- Protects a short stretch of paint just above the lower edge of a satellite's hood during ground handling. It is taped on and taken off before flight.
- Datum: the wall's centre line and its lower edge. The wall is flat there.
- Stretch to protect: at least 45 mm long, centred 74 mm left of the centre line.
- Two screw heads of 5.7 mm diameter stand 7 mm above the edge, at 114 and 41 mm left. The cover must lie flat between them and not hang below the edge.
- It must not scratch the paint.
- Indoor use, no load. One a year.

Between the two screw heads there are 67 mm free. A strip of 50 × 8 mm covers the stretch and leaves 5 mm to the nearer head, enough for the tape. Centred 4.5 mm above the wall's edge, it stops 0.5 mm short of it.

ABS is softer than the aluminium under the paint, and at 0.5 mm it bends flat against the wall under the tape. It is cut from sheet by laser, which needs no tool for a single piece. The corners are rounded to 2 mm, so they neither dig into the paint nor lift the tape.

CAD program (build123d, mm):

```python
"""Edge cover, from the middle of its back: x along the wall, y up, z out from the wall.
That middle lies 74 mm left of the wall's centre line and 4.5 mm above its lower edge."""

from functools import cache
from build123d import *

EDGE_COVER = (50, 8)
APERTURE_COVER_T = 0.5


def cut_holes(bores):
    """Cuts the holes in the part that is being built."""
    cutters = []
    for bore in bores:
        r, core = bore.d / 2, (bore.d - bore.pitch) / 2
        if bore.kind == "spot":
            profile = [(0, 0), (r, 0), (0, r)]
        else:
            mouth = [(r + bore.lead, -0.3), (r + bore.lead, 0), (r, bore.lead)] if bore.lead else [(r, -0.3)]
            end = bore.depth + (0 if bore.blind else 0.3)
            below = [(core, end), (core, bore.core_depth), (0, bore.core_depth)] if bore.blind and bore.pitch else [(0, end)]
            profile = [(0, -0.3), *mouth, (r, end), *below]
        cutters.append(Plane(bore.at, z_dir=bore.along).location * round_cutter(tuple(profile)))
    add(cutters, mode=Mode.SUBTRACT)


@cache
def round_cutter(profile):
    return Solid.revolve(Face(Wire.make_polygon([(r, 0, z) for r, z in profile])), 360, Axis.Z)


def plate(size, corner, thickness, holes=()):
    with BuildPart() as part:
        with BuildSketch():
            RectangleRounded(*size, corner)
        extrude(amount=thickness)
        if holes:
            cut_holes(holes)
    return part.part


@cache
def make_edge_cover():
    return plate(EDGE_COVER, 2, APERTURE_COVER_T)


result = make_edge_cover()
```
